This is the floor of a drone's petrol bay, and also the roof of a tunnel for battery leads, so no liquid may pass it. Take the centre of the payload's fixing pattern as datum. It fits between two frames, 98 mm ahead and 217 mm behind; the shell is 168 mm wide inside, narrowing to 165 mm at the rear. Two keels stiffen the floor from below, 60 mm each side. The tanks rest on two strips 32 mm each side, and with a 4 g gust and a factor of 1.5 they press with about 365 N. The payload hangs from four M5 screws on a 90 mm wide, 100 mm long pattern, and pulls with 270 N. Three M12 fuel fittings pass through 202 mm behind the datum, at 46 mm right, 25 mm left and 46 mm left, seen from the front. We make 40 a year.

The floor has to seal against a curved shell and carry two loads to the keels. A flat sheet of 3 mm plywood, varnished against petrol, does both, and a laser cuts its curved sides without a tool.

The lower edges follow the shell with 0.1 mm to spare. The laser cuts square and the shell widens upward, so the gap opens to about 1.5 mm at the top; a fillet of glue all along fills it and bonds the floor there. That seals both sides.

Strength comes from the keels being near the loads. The strips are 28 mm inboard of them and the payload screws 15 mm, so the bending is 183 N × 28 mm + 135 N × 15 mm = 7.1 N m. Spread over the 315 mm length, that is about 15 MPa.

There are only seven holes: four of 5.5 mm and three of 12.5 mm. A sealed fitting fills each of the three. An M5 screw leaves 0.25 mm all round in its hole, and a bare head doesn't hold petrol back, so all four heads must be bedded in fuel-proof polysulphide sealant as they are screwed down. I add no lightening holes, since any would let petrol through.

The model, in CadQuery:

```python
"""Tank tray. The floor between the wing frames. Fittings, and screws bedded in sealant, close all its holes."""

import math
import cadquery as cq

UPPER, LOWER = 1, -1
FIT = 0.1  # glue line, a side, between cut pieces
CLEAR = {2.2: 2.5, 2.9: 3.3, 3: 3.4, 4: 4.5, 5: 5.5, 6: 6.6, 8: 9}  # clearance holes
FRONT_BOLT_Y = -88
REAR_BOLT_Y = 207
PARTING_Z = 430
SHELL = 1.2
LEAN = 3
FUSELAGE = tuple((*row, PARTING_Z, up, down, 0) for *row, up, down in (
    (-312, 100, 263, 473, 3.5, 5), (-275, 101, 256, 477, 3.5, 5), (-235, 103, 250, 481, 3.5, 5), (-130, 104, 241, 488, 3.5, 5),
    (-40, 104, 240, 490, 3.5, 5), (120, 104, 240, 498, 3.5, 5), (240, 104, 246, 503, 3.5, 5), (330, 103, 260, 502, 3.4, 4.6),
    (450, 98, 288, 497, 3.2, 4), (680, 74, 338, 487, 2.8, 3), (920, 52, 376, 476, 2.5, 2.5), (1090, 34, 399, 463, 2.3, 2.3),
    (1140, 27, 406, 457, 2.2, 2.2)))
FRAME_T = 6
BEAM_W = 20
FRONT_FRAME_Y, REAR_FRAME_Y = FRONT_BOLT_Y - BEAM_W / 2, REAR_BOLT_Y + BEAM_W / 2 + FRAME_T
PANEL_HOLE = 12.5
FLOOR_Z = 270
TRAY_T = 3
FITTING_X = {"vent": 46, "filler": -25, "drain": -46}
FITTING_Y = 202
POST_PITCH = (90, 100)
HUMP_TOP = 30
HUMP_FOOT = 92


def solve(error, low, high):
    """Where the rising function error passes zero."""
    for _ in range(40):
        middle = (low + high) / 2
        low, high = (middle, high) if error(middle) < 0 else (low, middle)
    return low


def row_at(rows, y):
    """The row at y, on curves that pass through the given rows and never overshoot them."""
    rates = [[(v - u) / (b[0] - a[0]) for u, v in zip(a, b)] for a, b in zip(rows, rows[1:])]
    slopes = [rates[0], *([2 * p * q / (p + q) if p * q > 0 else 0 for p, q in zip(a, b)] for a, b in zip(rates, rates[1:])), rates[-1]]
    k = min(max(sum(row[0] <= y for row in rows), 1), len(rows) - 1) - 1
    h = rows[k + 1][0] - rows[k][0]
    t = (y - rows[k][0]) / h
    return [(1 + 2 * t) * (1 - t) ** 2 * a + t * (1 - t) ** 2 * h * p + t * t * (3 - 2 * t) * b + t * t * (t - 1) * h * q
            for a, b, p, q in zip(rows[k], rows[k + 1], slopes[k], slopes[k + 1])]


def arch_point(row, side, inset, turn):
    """x and z on one half of a hull section; turn runs from 0 on the right to pi on the left. The sides lean in, for draft."""
    _, half, bottom, top, mid, full_above, full_below, hump = row
    high, power = (top - mid - inset, 2 / full_above) if side > 0 else (mid - bottom - inset, 2 / full_below)
    rise = round(math.sin(turn), 12) ** power
    x = (half - inset - math.tan(math.radians(LEAN)) * high * rise) * math.copysign(abs(math.cos(turn)) ** power, math.cos(turn))
    ramp = min(max((HUMP_FOOT - abs(x)) / (HUMP_FOOT - HUMP_TOP), 0), 1)
    return x, mid + side * high * rise + (side > 0) * hump * ramp * ramp * (3 - 2 * ramp)


def hull_width(y, z, inset=0):
    """x of the side wall."""
    row, side = row_at(FUSELAGE, y), UPPER if z > PARTING_Z else LOWER
    return arch_point(row, side, inset, solve(lambda turn: side * (arch_point(row, side, inset, turn)[1] - z), 0, math.pi / 2))[0]


FITTINGS_AT = [(x, FITTING_Y) for x in FITTING_X.values()]
KEEL_Y = (FRONT_FRAME_Y, REAR_FRAME_Y - FRAME_T)


def floor_outline(start, stop):
    """It reaches the shell on both sides, and is bonded there with a fillet."""
    edge = [(hull_width(y, FLOOR_Z, SHELL + FIT), y) for k in range(7) for y in [start + (stop - start) * k / 6]]
    other_edge = [(-x, y) for x, y in reversed(edge)]
    return cq.Workplane("XY").spline(edge).lineTo(*other_edge[0]).spline(other_edge).close()


tray = (
    floor_outline(*KEEL_Y)
    .extrude(TRAY_T)
    .cut(cq.Workplane("XY").rarray(*POST_PITCH, 2, 2).circle(CLEAR[5] / 2).extrude(TRAY_T))
    .cut(cq.Workplane("XY").pushPoints(FITTINGS_AT).circle(PANEL_HOLE / 2).extrude(TRAY_T))
)

result = tray
```
